- Job: ties the tops of two posts on the side of a pumping robot, and takes the push of two upright cylinders that lower a wheel.
- Datum: midway between the posts, level with their tops.
- Posts: centres 170 mm to each side; each 140 mm along the robot and 120 mm across; welded from below.
- Cylinder pins: 287 mm to each side, 56 mm up. Their lugs stand on 6 mm plates that close this part's ends. The lugs reach from 8 to 132 mm up and are 100 mm wide over both.
- Cylinder barrels: 60 mm across, upright, centred under the pins.
- Load: up to 3.9 kN upward at each pin.
- Outdoors, painted; 120 a year.

The lugs need an end at least 132 mm high and 100 wide. A 140 × 120 × 6 box section in S355, stood on its narrow side, gives both. Its side walls also stand over those of the 120 mm wide posts, so the force passes from wall to wall through the welds.

The length is 480 mm, flush with the posts' outer faces. With the 6 mm end plates on, 11 mm remain to the cylinder barrels.

Bending is slight. Taken to the post's centre, 3.9 kN × 117 mm = 456 N m; over a section modulus of 118 cm³ that is under 4 MPa. The lugs and the posts set the size, not strength.

Two square saw cuts make the piece. It has no holes, since everything is welded to it.

The model, in FreeCAD:

```python
"""Portal beam, drawn along z from one end, about the middle of its section and with x up: the point midway between the posts, level with their tops, is (-70, 0, 240)."""

import FreeCAD as App
import Part
from FreeCAD import Vector

PORTAL = (140, 120, 6)
UPRIGHT_X = 170
PORTAL_X = UPRIGHT_X + PORTAL[0] / 2


def rounded_bar(w, h, length, radius):
    bar = Part.makeBox(w, h, length, Vector(-w / 2, -h / 2, 0))
    return bar.makeFillet(radius, [e for e in bar.Edges if e.BoundBox.ZLength > length / 2])


def box_tube(section, length):
    """Box section along z."""
    w, h, wall = section
    outside = rounded_bar(w, h, length, 1.5 * wall)
    inside = rounded_bar(w - 2 * wall, h - 2 * wall, length, wall / 2)
    return outside.cut(inside)


result = box_tube(PORTAL, 2 * PORTAL_X)
Part.show(result)
```
